We need the pin that joins a hydraulic cylinder to its lugs, on the chassis of an underwater robot and on its swinging arm. It stands upright, one at each end of the cylinder.

Heights are from the middle of the cylinder's eye:

1. The eye has a 35 mm bore, is 42 mm wide and is self-lubricating.
2. Two lugs, each 16 mm thick with a 35 mm bore, lie from 22 to 38 mm above and below.
3. A boss of 56 mm diameter continues the upper lug's bore to 62 mm. At 52 mm it has a cross hole for an M8 screw.
4. The cylinder pulls with up to 68 kN and pushes with up to 60 kN.
5. Only the eye may turn on the pin; the lugs must not wear.
6. It must come out after years in gritty water, with access from above and below.

Yearly need: 40.

Bending decides here, not shear. Half the pull, 34 kN, acts about 19.5 mm from each lug's middle, so 663 N m on a 35 mm pin gives 158 MPa. Shear is only 40 MPa, even at the lower lug, where the M12 hole takes 12% of the section. 42CrMo4 carries this with a wide margin, and its surface can be hardened by induction against grit under the eye. It is then ground and nickel-plated.

The pin is turned to 34.94 mm, a close sliding fit. A 45 mm head, 5 mm thick, rests on the boss, so the pin cannot drop through. With the head down, an M8 cross thread lies at 52 mm, level with the boss's hole. The screw stops the pin from turning, and the thread sits outside the loaded length.

The lower end is flush with the lug and has an M12 thread, 24 mm deep. A handle screwed in there turns the pin until the cross thread meets its screw. With its head on top, the pin comes out upward, driven from below.

CAD program (FreeCAD, mm):

```python
"""Swing pin."""

import FreeCAD as App
import Part
from FreeCAD import Vector

PITCH = {3: 0.5, 4: 0.7, 5: 0.8, 6: 1, 8: 1.25, 10: 1.5, 12: 1.75, 16: 2}
PLAY = 0.06  # of a pin in its bore
PIN_HEAD_T, PIN_HEAD_OVER, PULLER_THREAD = 5, 10, 24
LOCK_IN = 14
LUG_BOSS_LONG = 24
SWING_RAM_PIN, SWING_RAM_WIDTH = 35, 42
LUG_T = 16
X = Vector(1, 0, 0)
Z = Vector(0, 0, 1)


def turned(*profile):
    """A piece turned about z from corners (diameter, z), or (diameter, z, chamfer)."""
    spots, points = [Vector(p[0] / 2, 0, p[1]) for p in profile], []
    for k, corner in enumerate(spots):
        if len(profile[k]) > 2:
            for beside in (spots[k - 1], spots[(k + 1) % len(spots)]):
                points.append(corner + (beside - corner).normalize() * profile[k][2])
        else:
            points.append(corner)
    face = Part.Face(Part.makePolygon(points + points[:1]))
    return face.revolve(Vector(0, 0, 0), Z, 360)


def tap(d, deep, place, way):
    """Blind tapped hole: the thread, and the drilled hole that runs on under it."""
    thread = Part.makeCylinder(d / 2, deep, place, way)
    drilled = Part.makeCylinder(round(d - PITCH[d], 1) / 2, deep + 3 * PITCH[d], place, way)
    return thread.fuse(drilled)


LUG_HALF = SWING_RAM_WIDTH / 2 + 1 + LUG_T
LUG_LOCK = LUG_HALF + LOCK_IN
nominal = SWING_RAM_PIN
half = LUG_HALF
lock = LUG_LOCK
play = PLAY
longer = LUG_BOSS_LONG

d, top = nominal - play, half + longer
pin = turned((0, -half), (d, -half, 1), (d, top), (nominal + PIN_HEAD_OVER, top), (nominal + PIN_HEAD_OVER, top + PIN_HEAD_T, 1), (0, top + PIN_HEAD_T))
pin = pin.cut(Part.makeCylinder(8 / 2, nominal, Vector(nominal / 2, 0, lock), -X))
pin = pin.cut(tap(12, PULLER_THREAD, Vector(0, 0, -half), Z))  # for a handle that draws it in and turns it to the cross bolt

result = pin.removeSplitter()
Part.show(result)
```
